- Insulating body of a three-pole 690 V fuse switch; carries the live parts and the hinged fuse carrier. 20,000 a year.
- Datum: X from the middle, Y from the switch's lower edge, 7 mm below the base's, Z forward from the busbars. Poles at X 0, ±81; fuses 75 mm wide.
- Feed straps, 62 mm wide, from behind: front Z 24, Y 189 to 251, M4 screws at ±22, Y 235.
- Terminals, 58 mm wide, on Z 20, Y 17 to 92; M12 bolt heads, 18 across flats, at Y 33; 3.5 mm screws at ±21, Y 58.5.
- Carrier: shut, it rests on Z 92. Journals of 10 mm turn at Y 28, Z 63, X ±111 to ±114, with 120 N each forward or back. At 60° open their flats, 3 mm off axis, face the busbars; the carrier lifts 7.3 mm, then draws forward.
- Rear tray: eight 4.2 mm screws, X ±40.5 and ±116, Y 17 and 256.
- Guards and the top cover snap into the sides; the bottom cover's legs snap behind the hinge channels' inner walls, which end at Y 52.
- Busbar clamps: M8 screws at X -81, 0 and 81, Y 225.5, 165.5 and 105.5, turned from the front through the base with a 5 mm key.
- Lock: the carrier's bolt, 4 mm wide, Z 120.5 to 130, slides through an eye on the base at X 40.5, Y 225.

The base has to insulate, resist flame and carry the hinge, so it is injection moulded in PA6-GF30 V0. The floor is 2.5 mm thick and the sides 2.7 mm at the floor, with slots that let out the fuses' heat. Barriers 3.4 mm thick part the phases and leave 77.6 mm for the middle fuse of 75 mm.

Each strap lies in a pocket from behind, under a 2.5 mm hood that takes its screws. Hexagonal pockets, 18.5 mm across flats, stop the M12 heads from turning while the nuts are tightened.

The journals load the hinge forward and back, so the 10.4 mm seats open upward. A lip in that mouth stands at Z 59.55. A round journal reaches back to Z 58 and is caught. At 60° its flat lies at Z 60 and clears the lip by 0.45 mm, and an 11 mm slot lets the journal out to the front.

CAD program (CadQuery, mm):

```python
"""Base."""

from math import cos, radians, tan
import cadquery as cq

HALF = 124.7
HEIGHT = 306
WALL, DRAFT, PLAY = 2.5, 0.5, 0.3
ROOT, SHUT_OFF = 1, 3  # radius of the mouldings' inside corners, and draft of openings where the mould shuts on itself
MID, PITCH = 138, 81
POLES, BARRIERS, SIDES = (-PITCH, 0, PITCH), (-PITCH / 2, PITCH / 2), (-1, 1)
BARS = [146 + 60 * k for k in (1, 0, -1)]  # 60 mm busbar system, bars 12 to 30 wide and 5 or 10 thick
COPPER, TAIL_Z, PAD_Z = 4, 3, 20
STRAP_W = 62
TURN_Y = 249
STRAP_SCREWS = [(s * 22, 235) for s in SIDES]
CLAMP_Y = 19.5
KEY_HOLE = 7
JAW_W = 30
SKIRTS = (38, 43)
SET_BACK = 8
LOAD_END, FEED_END = (MID + s * (y + SET_BACK) for s, y in zip(SIDES, SKIRTS))
BOLT_Y = MID - 105
TRAP_Z = PAD_Z - 7.7
FIXING_X = 21
FIXING_Y = 58.5
BASE_Y = (7, 266)
FLOOR_Z = 14
RIM_Z = 92
GUARD_Z = 73
SIDE_T = 2.7
PILOT = 3.4
HINGE_Y = 28
HINGE_Z = 63
LIFT = 7.3
JOURNAL = 10
FLAT = 3
SEAT_X = (111, 114)
SEAT_END = 52
STOP_Y = 11
BACK_X = (-116, *BARRIERS, 116)
BACK_INSET = 10
BACK_SCREWS = [(x, y) for x in BACK_X for y in (BASE_Y[0] + BACK_INSET, BASE_Y[1] - BACK_INSET)]
GUARD_LATCHES = ((51, 34), (82, 46))
LATCH_HOLE = 7
COVER_LATCHES = (82, 20)
TOP_CATCH = 255
PEG_Z = (64, 70)
DETENT_Y, DETENT_Z = 25, 82
POCKET_Z = 102.5
SLIDER_Y = 225
KEEPER_W = 5.6
KEEPER_Z = (120, 130.5)


def prism(outline, z0, z1, draft=DRAFT):
    """Extrudes an outline from z0 to z1, narrowing by the draft."""
    feature = outline.extrude(abs(z1 - z0), taper=draft)
    if z1 < z0:
        feature = feature.mirror("XY")
    return feature.translate((0, 0, z0))


def pad(x0, x1, y0, y1, z0, z1, draft=DRAFT, at=((0, 0),)):
    """A rectangular rib or pocket."""
    centres = [(x + (x0 + x1) / 2, y + (y0 + y1) / 2) for x, y in at]
    outline = cq.Workplane("XY").pushPoints(centres).rect(abs(x1 - x0), abs(y1 - y0))
    return prism(outline, z0, z1, draft)


def boss(d, z0, z1, draft=DRAFT, at=((0, 0),)):
    """A round boss or hole."""
    return prism(cq.Workplane("XY").pushPoints(at).circle(d / 2), z0, z1, draft)


def inside_corners(body, where):
    """The edges at which two faces meet in a sharp inside corner."""
    solid, corners = body.solids().val(), []
    for edge in solid.Edges():
        middle = edge.positionAt(0.5)
        if not where(middle):
            continue
        normals = [face.normalAt(middle) for face in edge.ancestors(solid, "Face").Faces()]
        if len(normals) != 2 or normals[0].cross(normals[1]).Length < 0.5:
            continue
        # Beside an inside corner, a step out of one face and into the other stays in the material
        if solid.isInside(middle + (normals[0] - normals[1]) * 0.02):
            corners.append(edge)
    return corners


def wall_x(z):
    """The inner face of the base's side wall."""
    return HALF - SIDE_T + (z - FLOOR_Z - WALL) * tan(radians(DRAFT))


def strap_room():
    """The room of a feed strap's pad in the base."""
    room = pad(
        -STRAP_W / 2 - 1.5, STRAP_W / 2 + 1.5,
        FEED_END - 0.5, TURN_Y + COPPER / 2 + 0.5,
        FLOOR_Z, PAD_Z + COPPER, draft=SHUT_OFF,
    )
    return room.edges("not <Z").fillet(ROOT)


top = FLOOR_Z + WALL
barrier = [(BARRIERS[1], 0)]

# Right half of the tray, with its barrier
base = (
    pad(-HALF - 2, HALF + 2, *BASE_Y, FLOOR_Z, RIM_Z)
    .intersect(pad(0, HALF, 0, HEIGHT, 0, RIM_Z, draft=0))
    .cut(pad(-wall_x(RIM_Z), wall_x(RIM_Z), 0, HEIGHT, RIM_Z, top))
    .union(pad(-1.7, 1.7, *BASE_Y, FLOOR_Z, GUARD_Z, at=barrier))
    .union(pad(-1.7, 1.7, MID - SKIRTS[0] + PLAY, MID + SKIRTS[1] - PLAY, FLOOR_Z, POCKET_Z - WALL - 0.5, at=barrier))
)

# Hinge channel: its end wall stops the open carrier; the seat in its inner wall opens upward, away from the jaws' push and the hand's pull
base = (
    base
    .union(pad(SEAT_X[0] - 0.3, SEAT_X[1] + 0.3, BASE_Y[0], SEAT_END, FLOOR_Z, RIM_Z))
    .union(pad(SEAT_X[0], HALF - 1, BASE_Y[0], STOP_Y, FLOOR_Z, RIM_Z))
)
base = base.newObject(inside_corners(base, lambda p: PITCH <= p.x <= HALF)).fillet(ROOT)
side = cq.Workplane("YZ", origin=(HALF, 0, 0))
base = base.cut(
    pad(
        SEAT_X[0] - 1, SEAT_X[1] + 1, -JOURNAL / 2 - 0.5, JOURNAL / 2 + 0.5,
        RIM_Z, HINGE_Z - FLAT - 0.45, at=[(0, HINGE_Y + LIFT)],
    )
).cut(
    side.pushPoints([(HINGE_Y, HINGE_Z)]).circle(JOURNAL / 2 + 0.2).extrude(SEAT_X[0] - 1 - HALF)
)

# Side wall: vents, latch holes and grooves
short_vents = (51 - 23, 51 + 11.5)
openings = (
    side
    .pushPoints([(MID, 51 + 11.5 * k) for k in (-1, 0, 2)]).rect(90, 5.5)
    .pushPoints([(MID + s * 30, z) for z in short_vents for s in SIDES]).rect(30, 5.5)
    .pushPoints([(MID + 8 * k, z) for z in short_vents for k in (-1, 0, 1)]).circle(1.5)
    .pushPoints([(MID + s * y, z) for y, z in GUARD_LATCHES for s in SIDES]).circle(LATCH_HOLE / 2)
    .pushPoints([(2 * MID - HINGE_Y, HINGE_Z), (2 * MID - HINGE_Y, 29), (HINGE_Y, 29)]).circle(JOURNAL / 2 + 0.2)
    .pushPoints([(TOP_CATCH - 7.5, z) for z in COVER_LATCHES] + [(HINGE_Y + 1, COVER_LATCHES[0])]).rect(15, 5)
    .pushPoints([(y, DETENT_Z) for y in (MID - DETENT_Y, MID + DETENT_Y, TOP_CATCH + 5)]).rect(6, 4)
    .pushPoints([((BASE_Y[0] + 3.3) / 2, sum(PEG_Z) / 2)]).rect(BASE_Y[0] + 3.3, PEG_Z[1] - PEG_Z[0] + 0.4)
    .extrude(-SIDE_T - 0.1)
)
grooves = (
    side
    .pushPoints([(MID + 47.75, 52.5)]).rect(1.5, 69)
    .pushPoints([(MID + s * 88.5, 19.25) for s in SIDES]).rect(73, 3.5)
    .pushPoints([(MID + s * 87 + t * 2.25, DETENT_Z + 2) for s in SIDES for t in SIDES]).rect(2.5, 4)
    .extrude(-0.8)
)
branches = side.pushPoints([(MID + s * 82, 30) for s in SIDES]).rect(1.2, 20).extrude(-0.8)
base = base.cut(openings).cut(grooves).cut(branches).mirror("YZ", union=True)

for x, bar in zip(POLES, BARS):
    # Hood that seats the feed strap, ledges on its tail, key hole of the busbar clamp
    seat, edge_x, covered = PAD_Z + COPPER, STRAP_W / 2 + 3.8, bar + CLAMP_Y > FEED_END
    pole, key = [(x, 0)], [(x, bar + CLAMP_Y)]
    base = base.union(
        pad(-edge_x, edge_x, FEED_END + JAW_W + PLAY, TURN_Y + COPPER / 2 + 3, top, seat + WALL, at=pole)
    ).cut(boss(4.3, seat + WALL, seat, at=[(x + sx, sy) for sx, sy in STRAP_SCREWS]))
    if not covered:
        for s in SIDES:
            base = base.union(
                pad(
                    s * (STRAP_W / 2 - 3), s * (STRAP_W / 2 - 0.8), bar + 1, FEED_END - 2,
                    FLOOR_Z, TAIL_Z + COPPER, at=pole,
                )
            )
        base = base.union(boss(KEY_HOLE + 3.4, top, PAD_Z, at=key))
    base = base.cut(boss(KEY_HOLE, seat + WALL, FLOOR_Z, at=key))

# Keeper of the lock slider: an eye on the barrier, just behind the carrier's front
keeper = [(BARRIERS[1], SLIDER_Y)]
base = (
    base
    .union(pad(-2.2, 2.2, -7.2, 7.2, FLOOR_Z, KEEPER_Z[1] + 4, at=keeper))
    .cut(pad(-3, 3, -KEEPER_W / 2, KEEPER_W / 2, *KEEPER_Z, draft=0, at=keeper))
)

# Terminal seats, traps for the bolts' heads and screw bosses
bolts = [(x, BOLT_Y) for x in POLES]
fixings = [(x + s * FIXING_X, FIXING_Y) for x in POLES for s in SIDES]
heads = cq.Workplane("XY").pushPoints(bolts).polygon(6, 2 * 9.25 / cos(radians(30)))
base = (
    base
    .union(boss(25.5, top, PAD_Z, at=bolts))
    .union(boss(25.5, FLOOR_Z, TRAP_Z - WALL, at=bolts))
    .cut(prism(heads, PAD_Z, TRAP_Z))
    .union(pad(-1, 1, FIXING_Y, LOAD_END, top, PAD_Z, at=[(x, 0) for x in POLES]))
    .union(boss(7.5, top, PAD_Z, at=fixings))
    .union(boss(7.5, FLOOR_Z, 8, at=fixings))
    .cut(boss(2.8, PAD_Z, 10.2, draft=0, at=fixings))
    .union(boss(8.4, FLOOR_Z, TAIL_Z, at=BACK_SCREWS))
    .cut(boss(PILOT, TAIL_Z, FLOOR_Z + 0.6, draft=0, at=BACK_SCREWS))
)
for z in (FLOOR_Z, top):
    base = base.newObject(inside_corners(base, lambda p: abs(p.z - z) <= 0.1)).fillet(ROOT)

room = strap_room()
for x in POLES:
    base = base.cut(room.translate((x, 0, 0)))

result = base
```
